Paint must stay out of the last bearing of a robot's wrist, and grease must stay in, which is this ring's task. The bearing's fixed outer ring is 95 mm across and stands 13 mm out of a round housing of 100 mm; its screw heads are sunk in its front face, and nothing else is free to fasten to.

Ahead of the bearing turns a tool flange with a ground 75 mm rim, from 0.5 to 14 mm in front of the bearing's face. A lip seal of 75 by 85 by 5 mm is to run on it. The ring must leave the flange's front free for the tool and shouldn't stand out beyond the housing. It is wiped with solvent; 300 a year.

With no room for screws, the ring holds by a press fit on the bearing. Its bore is 94.93 mm for a 95 mm bearing, over the full 13 mm that stands free. The fit stretches it by 0.07 / 95, which is at most about 142 MPa in steel and below the yield of stainless 304. That steel also needs no paint that solvent could lift.

Outside it is 100 mm across, flush with the housing, and 20 mm long. It ends 7 mm behind the tool's face.

Inside, the bore steps down to 85 mm for the seal. A thin lip in front, 1.5 mm wide and bored to 76 mm, leaves 0.5 mm round the turning flange and shields the seal from spray.

The ring is turned from tube. The bearing fit and the seal's seat are cut in one chucking, so that the seal runs centrally on the flange.

The model, in CadQuery:

```python
"""J6 seal cover. The bright ring behind the tool flange: it hoods J6's bearing and its screws, and holds a lip seal that runs on the flange's ground rim.
z runs along J6, the wrist's last axis, toward the tool, from its crossing with the axis before: the housing's face lies at z = 57, the bearing's front face at z = 70."""

import cadquery as cq

LEAD_IN = 0.5
SHRUNK = 0.07
KNUCKLE_BARREL_R = 50
KNUCKLE_FACE = 55
TOOL_FLANGE_D = 75
J6_RING = (35, 95, 15)  # bore, outside, width
J6_SEAL = (TOOL_FLANGE_D, 85, 5)  # bore, outside, width

FLANGE_BACK = KNUCKLE_FACE + J6_RING[2]
back, front = KNUCKLE_FACE + 2, FLANGE_BACK + 7
ring_r, ring_end = (J6_RING[1] - SHRUNK) / 2, FLANGE_BACK + 0.5
seal_r, seal_end = J6_SEAL[1] / 2, FLANGE_BACK + 5.5
lip_r = (J6_SEAL[0] + 1) / 2

# The section's corners (r, z), with a lead-in on each outward edge
outside = [
    (KNUCKLE_BARREL_R - LEAD_IN, back),
    (KNUCKLE_BARREL_R, back + LEAD_IN),
    (KNUCKLE_BARREL_R, front - LEAD_IN),
    (KNUCKLE_BARREL_R - LEAD_IN, front),
]
inside = [
    (lip_r + LEAD_IN, front),
    (lip_r, front - LEAD_IN),
    (lip_r, seal_end + LEAD_IN),
    (lip_r + LEAD_IN, seal_end),
    (seal_r, seal_end),
    (seal_r, ring_end + LEAD_IN),
    (seal_r + LEAD_IN, ring_end),
    (ring_r, ring_end),
    (ring_r, back + LEAD_IN),
    (ring_r + LEAD_IN, back),
]

result = (
    cq.Workplane("XZ")
    .polyline(outside + inside)
    .close()
    .revolve(360, (0, 0, 0), (0, 1, 0))
)
```
